A spring strut holds up each wheel arm of a delivery robot, and its upper eye needs a pin on the chassis. Take the outer face of the chassis wall as datum. The wall is 3 mm aluminium with a 12.5 mm hole, and behind it lies a 12 mm aluminium block with a 12 mm bore on the same axis. The strut's eye has a 12.76 mm bore, is 15.6 mm wide and has its middle 24 mm outside the datum; it rocks a little on the pin as the wheel moves. The strut pushes square to the pin with up to 1,600 N, in road spray. The strut must come off for service while the pin stays in place. Yearly need: 320.

The pin is a cantilever, so I look first at its root. Where the 12 mm shank enters the block, 1,600 N at 27 mm gives 43,200 / 168 = 257 MPa, with the nut's pull on top. That calls for 42CrMo4, turned in one piece.

The shank is 11.97 mm and fits the block's bore; the thin wall's wider hole carries nothing. Behind the block an M10 thread takes a nut, which draws a 20 mm collar against the wall. The collar is 16 mm long and so also sets the eye at its distance.

While the nut is tightened the pin would spin, so the collar has two flats for a 17 mm spanner. They start 3 mm from the wall, which leaves a full round face to bear on it.

The eye turns on a 12.7 mm journal behind a clip in a groove with a 10 mm floor. The groove lies outside the eye, where the pin carries no bending.

Bare 42CrMo4 rusts in road spray, and the eye could then seize on the journal and not come off for service. So the turned pin gets zinc-nickel plating 5 to 8 µm thick, with the 11.97 and 12.7 mm diameters measured over the plating, which keeps both fits. On the thread, 8 µm adds 4 x 8 = 32 µm to the pitch diameter, which is the room that tolerance 6g leaves. The journal is greased before the eye goes on, to spare the plating as the eye rocks.

CAD program (build123d, mm):

```python
"""Strut pin. Its shank fits the pivot block, a nut draws its collar onto the chassis wall while a spanner holds the collar's flats, and the damper's eye turns on its journal behind a clip."""

from build123d import *

SIDES = (-1, 1)  # left, right
LEAD_IN = 0.4
PLATE = 3
RELIEF_W = 2.5
STRUT_CLIP = (10, 20, 1.2)
STRUT_Y = 164
EYE_W = 16
EYE_SLEEVE_D = 12.7
STRUT_PIN_D = 12
STRUT_THREAD = 10
STRUT_THREAD_L = 14
STRUT_COLLAR_D = 20
STRUT_FLATS, STRUT_FLATS_FROM = 17, 3  # for a 17 spanner
CHASSIS_Y = 140
BLOCK_T = 12
STRUT_COLLAR_L = STRUT_Y - EYE_W / 2 - CHASSIS_Y
ON_BASE = (Align.CENTER, Align.CENTER, Align.MIN)


def turned(*outline, edge=LEAD_IN):
    """A body revolved about z from (diameter, z) corners, listed outward and up; square outer corners are chamfered."""
    points = [Vector(d / 2, z) for d, z in outline]
    legs = [(b, b - a, c - b) for a, b, c in zip(points[-1:] + points, points, points[1:] + points[:1])]
    broken = [b for b, u, v in legs if b.X > 0 and u.cross(v).Z > 0 and abs(u.dot(v)) < 1e-6 and min(u.length, v.length) > edge]
    with BuildPart() as body:
        with BuildSketch(Plane.XZ) as half:
            Polygon(*points, align=None)
            if edge:
                chamfer([v for v in half.vertices() if Vector(v) in broken], edge)
        revolve(axis=Axis.Z)
    return body.part


def ring(bore, outside, length, edge=0, start=0):
    return turned((bore, start), (outside, start), (outside, start + length), (bore, start + length), edge=edge)


def strut_pin_grooves():
    """The thread's relief and the clip's groove: floor, width, start."""
    return [(STRUT_THREAD - 2.2, RELIEF_W, -PLATE - BLOCK_T), (STRUT_CLIP[0], STRUT_CLIP[2] + 0.05, STRUT_COLLAR_L + EYE_W)]


# Zinc-nickel plated, 5 to 8 µm; the shank's and the journal's diameters are measured over the plating, and the thread is cut to 6g before it
shank, root, groove = STRUT_PIN_D - 0.03, RELIEF_W - PLATE - BLOCK_T, STRUT_COLLAR_L + EYE_W
tip = root - STRUT_THREAD_L
with BuildPart() as pin:
    add(turned((0, tip), (STRUT_THREAD - 2, tip), (STRUT_THREAD, tip + 1), (STRUT_THREAD, root), (shank, root), (shank, 0), (STRUT_COLLAR_D, 0),
               (STRUT_COLLAR_D, STRUT_COLLAR_L), (EYE_SLEEVE_D, STRUT_COLLAR_L), (EYE_SLEEVE_D, groove + 3.5), (0, groove + 3.5)))
    for floor, width, start in strut_pin_grooves():
        add(ring(floor, STRUT_COLLAR_D, width, start=start), mode=Mode.SUBTRACT)
    with Locations(*[(0, side * STRUT_FLATS, STRUT_FLATS_FROM) for side in SIDES]):
        Box(STRUT_COLLAR_D, STRUT_FLATS, STRUT_COLLAR_L, align=ON_BASE, mode=Mode.SUBTRACT)

result = pin.part
```
